Opening or closing the mouth of a hand plane means moving the blade's carrier 2 mm along the body. This screw does it, in both directions, while the carrier's clamping screws are slack.
- Body: blind M5 hole, threaded 10.3 mm deep, its mouth centred 8.5 mm over the sole, square to a face that leans so that the screw rises 10° towards the back.
- Carrier: a clip of 2 mm strip with an open slot 5.4 mm wide, parallel to that face. Its near side is 6.5 mm from the face with the carrier back, and 4.5 mm with it forward.
- Access: from behind only. A wooden handle starts 49 mm behind the face, rises almost to the screw's line and further back crosses it, and a 31 mm wheel hangs above with its rim 16 mm over the sole. With the carrier back, the wheel's rear edge is 34 mm behind the face as set for work, and 28 mm when wound right in.
- Hand load only; dry, dusty workshop.
- 10,000 a year.

To push and pull, the screw needs a shoulder on each side of the clip. Its 8 mm head therefore has a groove 2.3 mm wide, turned down to 5 mm, which gives the 2 mm clip 0.3 mm of play. The 5.4 mm slot drops over the groove's core.

Below the head are 11.5 mm of shank. With the carrier back, 7 mm stands in the body; fully forward it is 9 mm, still short of the thread's end. One turn moves the carrier 0.8 mm.

The handle leaves no room for a long screwdriver in line. The head has a 4 mm hexagon socket, 2.5 mm deep: with the wheel wound right in, the short leg of a key goes in line, as its corners reach 2.3 mm from the screw's line and the rim is 2.5 mm away. At the wheel's working setting the rim is only 1.5 mm away, so there a ball end comes in at an angle.

C10C steel is cold headed with its socket, the M5 thread is rolled, and only the groove needs a lathe. Zinc keeps off rust.

CAD program (FreeCAD, mm):

```python
"""Frog adjusting screw; the frog is the blade's carrier.

z = 0 is the underside of the head, not the body's face; +z points to the socket.
"""

import math

import FreeCAD as App
import Part
from FreeCAD import Vector

PITCH = {4: 0.7, 5: 0.8, 6: 1, 8: 1.25}
FROG_TRAVEL = 2
FEED_D = 5
FEED_IN = 7
FEED_GAP = 6.5
FEED_HEAD, FEED_HEAD_T, FEED_COLLAR, FEED_PLAY = 8, 8.5, 2, 0.15
SOCKET, SOCKET_DEPTH = 4, 2.5  # for an ISO 2936 key: its short leg goes in line under the wound-in wheel, its ball end past wheel and handle at any setting
CLIP_T = 2
FEED_SCREW = FEED_D, PITCH[FEED_D], FEED_IN + FEED_GAP - FEED_COLLAR, FEED_IN + FROG_TRAVEL + 0.8


def blank_r(d, pitch):
    """Radius of the blank on which a thread is rolled."""
    return (d - 0.65 * pitch) / 2


def shank(d, pitch, length, thread):
    """A shank that hangs from z = 0, threaded from its tip."""
    neck = Part.makeCylinder(blank_r(d, pitch), length - thread, Vector(0, 0, thread - length))
    return neck.fuse(Part.makeCylinder(d / 2, thread, Vector(0, 0, -length)))


r, groove = FEED_HEAD / 2, (FEED_COLLAR - FEED_PLAY, FEED_COLLAR + CLIP_T + FEED_PLAY)
head = Part.makeCylinder(r, FEED_HEAD_T)
head = head.makeFillet(0.3, [min(head.Edges, key=lambda e: e.CenterOfMass.z)])
head = head.makeFillet(0.5, [max(head.Edges, key=lambda e: e.CenterOfMass.z)])

groove_base, groove_w = Vector(0, 0, groove[0]), groove[1] - groove[0]
clip_groove = Part.makeCylinder(r + 1, groove_w, groove_base).cut(
    Part.makeCylinder(FEED_D / 2, groove_w, groove_base)
)

socket_r = SOCKET / math.cos(math.pi / 6) / 2
corners = [
    Vector(socket_r * math.cos(i * math.pi / 3), socket_r * math.sin(i * math.pi / 3), FEED_HEAD_T)
    for i in range(6)
]
socket = Part.Face(Part.makePolygon(corners + corners[:1])).extrude(Vector(0, 0, -SOCKET_DEPTH))

result = head.cut(clip_groove).fuse(shank(*FEED_SCREW)).cut(socket).removeSplitter()
Part.show(result)
```
